- Holds three fixed ring magnets inside three spinning ones, and the upper emergency bearing of a pump rotor. Its height is set in the finished pump, 0.75 mm each way, from the inlet above.
- Datum: underside of the fixed magnets, z 0.
- Fixed magnets: 21 x 27 x 4 mm each, with a pressed-on ring, 2.5 mm high, below them.
- Spinning magnets: bore 28, up to z 12; their cover ring, bore 29, up to z 15; the floor of their cup, z -4.
- Support: plain bore 28 from z 16 to 20, thread M30 x 0.75 from z 21.5 to 25.5, with a lock nut on top.
- Bearing 12 x 24 x 6 from z 14, held by an M25 x 1 ring.
- Shaft: 15 mm up to z 12, 11.7 mm above; 0.15 mm play in the bearing.
- Screen wires begin at z 28.85.
- High vacuum; 600 a year.

The carrier sits among magnets, so it must hardly be magnetic; 304 also suits the vacuum. It is turned, slotted and passivated.

A 20.96 mm pin takes the magnets and their ring. Above it, a 27.96 mm pilot runs in the support's plain bore and does the centring, since a thread alone has too much play. The M30 x 0.75 thread moves the carrier 0.75 mm per turn, so the whole range is one turn either way. The thread starts at z 20.75 and just reaches the plain bore at the lowest setting.

At that setting the pilot dips to z 11.25, inside the spinning magnets. A 1.25 mm chamfer keeps it 0.5 mm away from them.

The 15.7 mm bore leaves 0.35 mm to the shaft, more than the bearing's play, so a landed shaft does not rub. The 24 mm bearing goes in through the M25 x 1 thread, whose core can be as small as 23.92 mm, 0.08 mm too tight. That core is therefore bored to 24.05 to 24.15 mm, which a 6H thread still allows. The model shows the thread as this core, 24.1 mm wide. The top is at z 28, which leaves 0.1 mm to the screen wires when fully raised, and has a 3 mm slot for the driver.

The part in CadQuery (millimetres):

```python
"""Magnet carrier. It is turned from the inlet until the passive bearing no longer pushes along the axis, and then locked by its nut."""

import cadquery as cq

LOCK_THREAD = (25, 1)
LOCK_CORE = LOCK_THREAD[0] - 0.9  # bored to 24.05 to 24.15, so that the bearing passes; the thread is cut into it
CARRIER_THREAD = (30, 0.75)
PILOT = 0.02
EDGE = 0.5
DRIVER_SLOT = (3, 1.5)
FOOT_H = 14
BASE_H = 54
COVER_H = 5
SPIGOT_H = 4
BASE_Z = FOOT_H + COVER_H
MIDDLE_Z = BASE_Z + BASE_H
DECK_Z = MIDDLE_Z + SPIGOT_H
DISCS = {  # pitch, blade root, blade height, angle, thickness, count
    "inlet": (15, 25, 8, 35, 0.9, 16),
    "middle": (11, 28, 5, 30, 0.9, 24),
    "outlet": (8, 38, 3, 20, 0.8, 32)}
ROWS = ["outlet"] * 2 + ["middle"] * 3 + ["inlet"] * 2
DRAG_H = 77
ROW_Z = [DECK_Z + DRAG_H + sum(DISCS[row][0] for row in ROWS[:i]) for i in range(len(ROWS) + 1)]
ROTOR_MAGNET, FIXED_MAGNET, RINGS = (14, 17, 4), (10.5, 13.5, 4), 3
BEARING = (6, 12, 6)
KEEPER_H = 3
RETAINER_H = 2.5
CARRIER_R, CARRIER_H, CARRIER_SEAT, LOCK_TAP, SETTING = 14, 28, 14, 21.8, 0.75  # the carrier can be set this far each way
SPIDER_PILOT = 4
RINGS_H = RINGS * ROTOR_MAGNET[2]
SPIDER_Z = ROW_Z[-1] - 1
RINGS_Z = SPIDER_Z - 1 - KEEPER_H - RINGS_H
SHAFT_R = 7.5


def turned(*points):
    """Revolves a section of (r, z) points about z; a third number chamfers that corner."""
    corners = [cq.Vector(p[0], p[1]) for p in points]
    section = []
    for i, (corner, point) in enumerate(zip(corners, points)):
        if len(point) == 3:
            for neighbour in (corners[i - 1], corners[(i + 1) % len(corners)]):
                section.append(corner + (neighbour - corner).normalized() * point[2])
        else:
            section.append(corner)
    return cq.Workplane("XZ").polyline(section).close().revolve(360, (0, 0, 0), (0, 1, 0))


pin, pilot, major = FIXED_MAGNET[0] - PILOT, CARRIER_R - PILOT, CARRIER_THREAD[0] / 2
bore, seat, lock, thread = SHAFT_R + 0.35, BEARING[1], LOCK_CORE / 2, SPIDER_Z + SPIDER_PILOT + SETTING - RINGS_Z
carrier = turned(
    (bore, -RETAINER_H, EDGE), (pin, -RETAINER_H, 0.3), (pin, RINGS_H), (pilot, RINGS_H, EDGE + SETTING), (pilot, thread), (major, thread, EDGE),
    (major, CARRIER_H, EDGE), (lock, CARRIER_H), (lock, LOCK_TAP), (seat, LOCK_TAP), (seat, CARRIER_SEAT),
    (seat - 1.5, CARRIER_SEAT), (seat - 1.5, CARRIER_SEAT - 0.3), (bore, CARRIER_SEAT - 0.3))
carrier = carrier.cut(
    cq.Workplane("XY", origin=(0, 0, CARRIER_H)).rect(2 * major + 2, DRIVER_SLOT[0]).extrude(-DRIVER_SLOT[1]))

result = carrier
```
